Design the shaft that takes the twist drive forward through a robot's wrist. All distances run forward from the point where its axis crosses that of the driving shaft. A mitre gear with an 8 mm bore sits on it, with its back at 20 mm and a 3 mm cross pin at 16 mm. A 608 bearing stands at 22 to 29 mm and may float; a 6000 bearing at 98 to 106 mm must hold the shaft both ways and take the thrust of the mitre gear, whose straight teeth always push it forward. From 109 to 120 mm the shaft drives an 85-tooth gear of module 0.8, whose axis lies 42 mm away. The large gear turns at up to 105 rpm and takes 12 N·m at peak. Play must be as small as possible. The room is greased and sealed, and ends at 122 mm. Yearly need: 150.

A centre distance of 42 mm with 85 teeth leaves 20 teeth for the shaft. Its peak torque is 12 × 20/85 = 2.8 N·m, which puts 50 MPa of shear on each side of the 3 mm pin.

A separate pinion would need a joint with play of its own, so the teeth are cut on the shaft. It is turned from 16MnCr5, hobbed, case-hardened 0.3 mm deep at the teeth only, and ground on the bearing seats. The teeth are thinned by just 0.016 mm. Hardening can warp them by as much, so the shaft and its large gear are then lapped together and kept as a pair.

Diameters grow from rear to front: 8, 9.5, 10, 13 and 17.6 mm. Mitre gear and bearings therefore all slide on from the rear. The 13 mm collar stops the front bearing, and a clip in an 8 mm groove behind it takes the mitre gear's forward thrust. The collar is also smaller than the 14 mm tooth root, so the hob runs out freely over it.

The part in build123d (millimetres):

```python
"""Side shaft."""

import math
from build123d import *

def ahead(x=0, y=0, z=0):
    """A place that looks along +x; its own x and y lie along y and z."""
    return Pos(x, y, z) * Plane.YZ.location


BEARINGS = {"6204": (20, 47, 14), "6203": (17, 40, 12), "6200": (10, 30, 9), "6000": (10, 26, 8), "608": (8, 22, 7), "6805": (25, 37, 7)}
LEAD_IN = 0.5
PIN_FIT = 0.03
TWIST_MODULE = 0.8
SIDE_TEETH = 20
GEAR_FLOOR = 106
FLANGE_GEAR_X = 109
FLANGE_BEARING_X = 122
SIDE_REAR_BEARING_X = 22
TWIST_BACKLASH = 0.016
CLIP, CLIP_X = (8, 16, 1), GEAR_FLOOR - BEARINGS["6000"][2]  # DIN 6799, for the mitre gears' thrust
CLIP_GROOVE = (CLIP[0], CLIP_X - CLIP[2] - 0.05, CLIP_X)
SMALL_SHAFT = 8
MITRE_PIN = (3, 16)
MITRE_PIN_Z = 16


def outline(points, inset=0.0):
    """The face inside corners (x, y) or (x, y, radius), with every side moved inward by inset."""
    spots = [Vector(p[0], p[1]) for p in points]
    sense = math.copysign(1, sum(a.cross(b).Z for a, b in zip(spots, spots[1:] + spots[:1])))
    runs = []
    for k, here in enumerate(spots):
        coming, going = (here - spots[k - 1]).normalized(), (spots[(k + 1) % len(spots)] - here).normalized()
        turn = math.atan2(coming.cross(going).Z, coming.dot(going))
        middle = Vector(-(coming + going).Y, (coming + going).X).normalized()
        here += middle * (sense * inset / math.cos(turn / 2))
        radius = max(points[k][2] - inset * math.copysign(1, turn * sense), 0.5) if len(points[k]) > 2 else 0
        back = radius * math.tan(abs(turn) / 2)
        runs.append((here - coming * back, here + middle * math.copysign(radius / math.cos(turn / 2) - radius, turn), here + going * back))
    edges = []
    for (start, crest, end), following in zip(runs, runs[1:] + runs[:1]):
        if (end - start).length > 1e-6:
            edges.append(Edge.make_three_point_arc(start, crest, end))
        if (following[0] - end).length > 1e-6:
            edges.append(Edge.make_line(end, following[0]))
    face = Face(Wire(edges))
    return face if face.normal_at().Z > 0 else -face


def turned(profile, place=Location()):
    """A profile of (radius, z) corners revolved about the z of place."""
    return place * Solid.revolve(Plane.XZ * outline(profile), 360, Axis.Z)


def ring(bore, outside, z0, z1, place=Location()):
    return turned([(bore / 2, z0), (outside / 2, z0), (outside / 2, z1), (bore / 2, z1)], place)


def cut(*shapes):
    add(shapes, mode=Mode.SUBTRACT)


def holes(places, d, depth, lead_in=0, above=0):
    """Flat-bottomed holes that go depth below each place and start above it."""
    mouth = [(d / 2, -lead_in), (d / 2 + lead_in, 0), *([(d / 2 + lead_in, above)] if above else [])] if lead_in else [(d / 2, above)]
    with Locations(*places):
        cut(turned([(0, -depth), (d / 2, -depth), *mouth, (0, above)]))


def gear_outline(module, teeth, backlash):
    """Involute teeth of 20 degrees, one centred on +x."""
    pitch, pressure = module * teeth / 2, math.radians(20)
    base, root, tip = pitch * math.cos(pressure), pitch - 1.25 * module, pitch + module
    involute = lambda r: math.tan(a := math.acos(min(base / r, 1))) - a
    half = lambda r: math.degrees((math.pi * module / 2 - backlash) / 2 / pitch + involute(pitch) - involute(r))
    low, step, edges = max(base, root), 360 / teeth, []
    for k in range(teeth):
        spot = lambda r, side, ahead_by=0: polar(r, (k + ahead_by) * step + side * half(r))
        for side in (-1, 1):
            edges.append(Edge.make_three_point_arc(spot(low, side), spot((low + tip) / 2, side), spot(tip, side)))
            if low > root:
                edges.append(Edge.make_line(spot(root, side), spot(low, side)))
        edges += [Edge.make_line(spot(tip, -1), spot(tip, 1)), Edge.make_line(spot(root, 1), spot(root, -1, 1))]
    face = Face(Wire(edges))
    return face if face.normal_at().Z > 0 else -face


def cut_teeth(module, teeth, backlash, z0, z1):
    gaps = Face(Wire.make_circle(module * (teeth / 2 + 2)), [gear_outline(module, teeth, backlash).outer_wire()])
    cut(Solid.extrude(Pos(0, 0, z0) * gaps, (0, 0, z1 - z0)))


def chamfered(steps, size=LEAD_IN):
    """The profile of a shaft from steps (diameter, from, to), with a chamfer on each outer corner whose step is higher than the chamfer."""
    points = [(0, steps[0][1])]
    for k, (d, z0, z1) in enumerate(steps):
        points += [(d / 2 - size, z0), (d / 2, z0 + size)] if not k or steps[k - 1][0] < d - 2 * size else [(d / 2, z0)]
        points += [(d / 2, z1 - size), (d / 2 - size, z1)] if k == len(steps) - 1 or steps[k + 1][0] < d - 2 * size else [(d / 2, z1)]
    return [*points, (0, steps[-1][2])]


SIDE_STEPS = [(SMALL_SHAFT, 9, SIDE_REAR_BEARING_X + 7), (9.5, SIDE_REAR_BEARING_X + 7, CLIP_X - 0.5), (BEARINGS["6000"][0], CLIP_X - 0.5, GEAR_FLOOR), (13, GEAR_FLOOR, FLANGE_GEAR_X),
              (TWIST_MODULE * (SIDE_TEETH + 2), FLANGE_GEAR_X, FLANGE_BEARING_X - 2)]
MITRE_PIN_SEAT = ahead(MITRE_PIN[1] / 2, 0, MITRE_PIN_Z)
MITRE_PIN_HOLE = (MITRE_PIN[0] - PIN_FIT, MITRE_PIN[1])

with BuildPart() as shaft:
    add(turned(chamfered(SIDE_STEPS, 0.3)))
    cut(ring(CLIP_GROOVE[0], 12, *CLIP_GROOVE[1:]))
    holes([MITRE_PIN_SEAT], *MITRE_PIN_HOLE)
    cut_teeth(TWIST_MODULE, SIDE_TEETH, TWIST_BACKLASH, *SIDE_STEPS[-1][1:])

result = shaft.part
```
